This is the fixed backbone of an exoskeleton joint motor whose planetary gears sit inside the stator. Heights count from the face that meets the fixed limb.

- Limb: eight screws, M2.5 or smaller, class 12.9, on a 40.5 mm circle; they hold 16.89 N·m.
- Two bearings, 37 mm outside and 4 mm wide, from -1 to 7 mm; a third from 13.6 to 17.6 mm. Their outer rings are 35.4 mm inside and mustn't creep.
- Three planets: 36 teeth, module 0.4, 20°, shift -0.3, centred at 9.6 mm radius, 6 mm wide from 7.2 mm. They need an 84-tooth internal gear, whose teeth may add up to 5 arcmin of play at the output.
- Stator core: 40 mm bore, bonded on from 6.7 to 16.5 mm.
- Winding and its wires begin at 22.5 mm radius.
- -20 to 65 °C; 1,500 a year.

One piece holds teeth, bearing seats and stator, so they share one axis. I choose 42CrMo4, turned from tube, with the teeth hardened and the seats ground in one holding.

The tooth roots lie on 34.4 mm, inside the 35.4 mm bearing shoulders, so a broach passes straight through. The teeth stand 0.2 and 0.4 mm back from the bearings, which then touch only at their outer rings. The seats are 36.99 mm for a light press. Behind the roots, 2.8 mm of steel remains under the stator.

The mounting face is 44 mm across, clear of the wires. That leaves 3.5 mm for the threads. M2 keeps walls of 0.75 mm; M2.5 would leave 0.5 mm. At 1.5 kN each, which takes class 12.9 and 0.55 N·m, eight screws hold 8 × 1.5 × 0.12 × 20.25 = 29 N·m. The tooth spaces are 0.024 mm wider than nominal, as room for distortion in hardening. That adds 0.024 / 2 / 9.6 rad = 4.3 arcmin of play.

CAD program (CadQuery, mm):

```python
"""Ring gear body."""

import math
import cadquery as cq

GRIP = 0.01
BOND = 0.04
EDGE, LEAD_IN = 0.2, 0.3  # chamfers
MAIN_D, MAIN_W, MAIN_OUTER = 37, 4, 35.4  # 6706-2RS
FRONT_BEARINGS = 2  # side by side at the mounting face, and one more at the far end
MODULE, PRESSURE_ANGLE, SHIFT = 0.4, 20, 0.3
RING_TEETH = 84
RING_THINNING = 0.024
FACE_W, FRONT_GAP, REAR_GAP = 6, 0.2, 0.4  # the gaps are from the teeth to the bearings
RING_TIP_D, RING_ROOT_D = 32.7, MODULE * (RING_TEETH - 2 * SHIFT + 2.5)  # the tips are short, to clear the planets' root fillets
MOUNT_D, MOUNT_T, MOUNT_PCD, MOUNT_HOLES = 44, 5, 40.5, 8
MOUNT_THREAD, MOUNT_DRILL, MOUNT_THREAD_L, MOUNT_DRILL_L, MOUNT_CSK_D = 2, 1.6, 3.5, 4.3, 2.6  # M2, which leaves a wall to the bearings' seat
PILOT_L = 1  # the first main bearing stands out of the face and centres the fixed limb in a bore of 37 H7
SHOULDER_D, SHOULDER_L = 41.5, 6.7  # the stator's stop
FRONT_SEAT_L = FRONT_BEARINGS * MAIN_W - PILOT_L
TEETH_FROM = FRONT_SEAT_L + FRONT_GAP
BODY_L = TEETH_FROM + FACE_W + REAR_GAP + MAIN_W
STATOR_BORE = 40
BODY_OUTSIDE = [
    (MOUNT_D / 2 - EDGE, 0), (MOUNT_D / 2, EDGE), (MOUNT_D / 2, MOUNT_T), (SHOULDER_D / 2, MOUNT_T), (SHOULDER_D / 2, SHOULDER_L),
    ((STATOR_BORE - BOND) / 2, SHOULDER_L), ((STATOR_BORE - BOND) / 2, BODY_L - LEAD_IN), ((STATOR_BORE - BOND) / 2 - LEAD_IN, BODY_L)]
FRONT_SEAT, REAR_SEAT = (  # 6706 seats, each from its own end; the shoulder touches the outer ring only
    [((MAIN_D - GRIP) / 2 + EDGE, 0), ((MAIN_D - GRIP) / 2, LEAD_IN), ((MAIN_D - GRIP) / 2, depth), (MAIN_OUTER / 2, depth),
     (MAIN_OUTER / 2, depth + gap), (RING_TIP_D / 2, depth + gap)] for depth, gap in ((FRONT_SEAT_L, FRONT_GAP), (MAIN_W, REAR_GAP)))
BODY_INSIDE = FRONT_SEAT + [(r, BODY_L - z) for r, z in reversed(REAR_SEAT)]


def polar(r, angle):
    return r * math.cos(math.radians(angle)), r * math.sin(math.radians(angle))


def half_section(outside, inside):
    return cq.Workplane("XZ").polyline([*outside, *reversed(inside)]).close()


def flank(teeth, shift, root_d, tip_d, thinning):
    """Radius and angle, from root to tip, of the involute flank of a tooth that points along +x."""
    alpha, pitch_r = math.radians(PRESSURE_ANGLE), MODULE * teeth / 2
    base_r = pitch_r * math.cos(alpha)
    at_base = (MODULE * (math.pi / 2 + 2 * shift * math.tan(alpha)) - thinning) / (2 * pitch_r) + math.tan(alpha) - alpha
    first, last = (math.sqrt(max((d / 2 / base_r) ** 2 - 1, 0)) for d in (root_d, tip_d))
    rolls = [first + (last - first) * k / 4 for k in range(5)]
    return [(base_r * math.hypot(1, roll), math.degrees(at_base - roll + math.atan(roll))) for roll in rolls]


def gear_outline(teeth, shift, root_d, tip_d, thinning):
    points, pitch = flank(teeth, shift, root_d, tip_d, thinning), 360 / teeth
    (foot_r, foot), (tip_r, tip) = points[0], points[-1]
    outline = cq.Workplane("XY").moveTo(*polar(foot_r, -foot))
    for k in range(teeth):
        mid = k * pitch
        outline = (
            outline
            .spline([polar(r, mid - angle) for r, angle in points[1:]], includeCurrent=True)
            .threePointArc(polar(tip_r, mid), polar(tip_r, mid + tip))
            .spline([polar(r, mid + angle) for r, angle in reversed(points[:-1])], includeCurrent=True)
            .threePointArc(polar(foot_r, mid + pitch / 2), polar(foot_r, mid + pitch - foot))
        )
    return outline.close()


def tapped_hole(d, drill_d, thread_l, drill_l, csk_d):
    """What a blind tapped hole takes away, from z = 0 upward."""
    point = drill_d / 2 / math.tan(math.radians(59))
    wall = [(csk_d / 2, 0), (d / 2, (csk_d - d) / 2), (d / 2, thread_l), (drill_d / 2, thread_l), (drill_d / 2, drill_l)]
    return half_section(wall, [(0, 0), (0, drill_l + point)]).revolve(360, (0, 0, 0), (0, 1, 0))


RING_SPACES = (RING_TEETH, -SHIFT, RING_TIP_D, RING_ROOT_D, -RING_THINNING)

hole = tapped_hole(MOUNT_THREAD, MOUNT_DRILL, MOUNT_THREAD_L, MOUNT_DRILL_L, MOUNT_CSK_D).val()
holes = (  # the fixed limb bolts on here, 8 x M2
    cq.Workplane("XY")
    .polarArray(MOUNT_PCD / 2, 0, 360, MOUNT_HOLES)
    .eachpoint(lambda loc: hole.moved(loc))
)

result = (
    half_section(BODY_OUTSIDE, BODY_INSIDE)
    .revolve(360, (0, 0, 0), (0, 1, 0))
    .cut(gear_outline(*RING_SPACES).extrude(BODY_L))
    .cut(holes)
)
```
